- Keeps the coils off the steel at the ends of a stator core, and guides the wire while it is wound.
- Datum: the core's end face, z = 0, positive away from the core; radii from the axis.
- Core: twelve teeth, 6.4 wide, from radius 25 to 35.3. Paper 0.2 thick lines the slots between them.
- Coils: 1.25 mm wire, wound from outside, from radius 25.2 to 33.1, in layers 3.6 thick in all.
- After winding, a ring with a bore of radius 34.7, notched to radius 35.3 for the teeth's tips, slides over the teeth from one end.
- A rotor of radius 23.55 turns inside.
- At one end a circuit board, radius 24.8 to 37.2, rests on this piece. At the other end, metal lies 7 mm from the core.
- The winding reaches 125 °C and is varnished.
- The same at both ends of the core; 10,000 motors a year.

One moulded ring covers all twelve teeth, so a core needs two pieces, not twenty-four. PA6-GF30 stays stiff at 125 °C and fills thin walls.

On each tooth a saddle, 1.2 mm high with edges rounded to 1 mm, lets the wire turn without a sharp bend. It is 6.8 mm wide, so it also covers the paper's edges. A twelve-sided inner wall and an outer cheek on each tooth, both 1.1 mm thick at the foot, keep the turns in place. They are 5.6 mm high. The coil's top is at 1.2 + 3.6 = 4.8 mm, so the board rests on plastic with 0.8 mm to spare.

The cheeks' corners reach radius 34.5, just inside the ring that slides over them later. Two legs under each cheek, 3 mm long, straddle the tooth with 0.05 mm of play a side and locate the piece until the coils trap it.

CAD program (CadQuery, mm):

```python
"""Tooth insulator. One for each end of the core, on z = 0: an inner wall, and on each tooth a saddle and an outer cheek, whose legs straddle the tooth."""

import math

import cadquery as cq

TEETH = 12
TOOTH_W = 6.4
SHOE_BACK = 25
LINER_T, COIL_OUTER = 0.2, 33.1  # aramid paper
COIL_INNER = SHOE_BACK + LINER_T
SADDLE_H, SADDLE_R, CHEEK_H, CHEEK_T, CHEEK_W, LEG_L, LEG_PLAY = 1.2, 1, 5.6, 1.1, 8.4, 3, 0.05  # tooth insulator

flank, leg_in, outside = TOOTH_W / 2 + LEG_PLAY, COIL_OUTER + LINER_T, COIL_OUTER + CHEEK_T
cheek = (
    cq.Workplane("XY")
    .moveTo(COIL_OUTER + CHEEK_T / 2, 0)
    .rect(CHEEK_T, CHEEK_W)
    .extrude(CHEEK_H, taper=1)
)
leg_x, leg_y = (leg_in + outside) / 2, (flank + CHEEK_W / 2) / 2
legs = (
    cq.Workplane("XY")
    .pushPoints([(leg_x, leg_y), (leg_x, -leg_y)])
    .rect(outside - leg_in, CHEEK_W / 2 - flank)
    .extrude(LEG_L, taper=0.6)
    .mirror("XY")
)
saddle_foot = TOOTH_W / 2 + LINER_T
saddle_top = saddle_foot - SADDLE_H / math.tan(math.radians(88))
saddle = (
    cq.Workplane("YZ")
    .workplane(offset=COIL_INNER - CHEEK_T / 2)
    .polyline([(-saddle_foot, 0), (saddle_foot, 0), (saddle_top, SADDLE_H), (-saddle_top, SADDLE_H)])
    .close()
    .extrude(COIL_OUTER - COIL_INNER + CHEEK_T)
    .edges("|X and >Z")
    .fillet(SADDLE_R)
)
arm = cheek.union(legs).union(saddle)

across_corners = 2 / math.cos(math.pi / TEETH)  # per unit of apothem
bore = COIL_INNER - CHEEK_T
bore_top = bore + CHEEK_H * math.tan(math.radians(1))
bore_cut = (
    cq.Workplane("XY")
    .polygon(TEETH, bore * across_corners)
    .workplane(offset=CHEEK_H)
    .polygon(TEETH, bore_top * across_corners)
    .loft(ruled=True)
)
insulator = (
    cq.Workplane("XY")
    .polygon(TEETH, COIL_INNER * across_corners)
    .extrude(CHEEK_H, taper=1)
    .cut(bore_cut)
    .rotate((0, 0, 0), (0, 0, 1), 180 / TEETH)
)
for i in range(TEETH):
    insulator = insulator.union(arm.rotate((0, 0, 0), (0, 0, 1), i * 360 / TEETH))

result = insulator
```
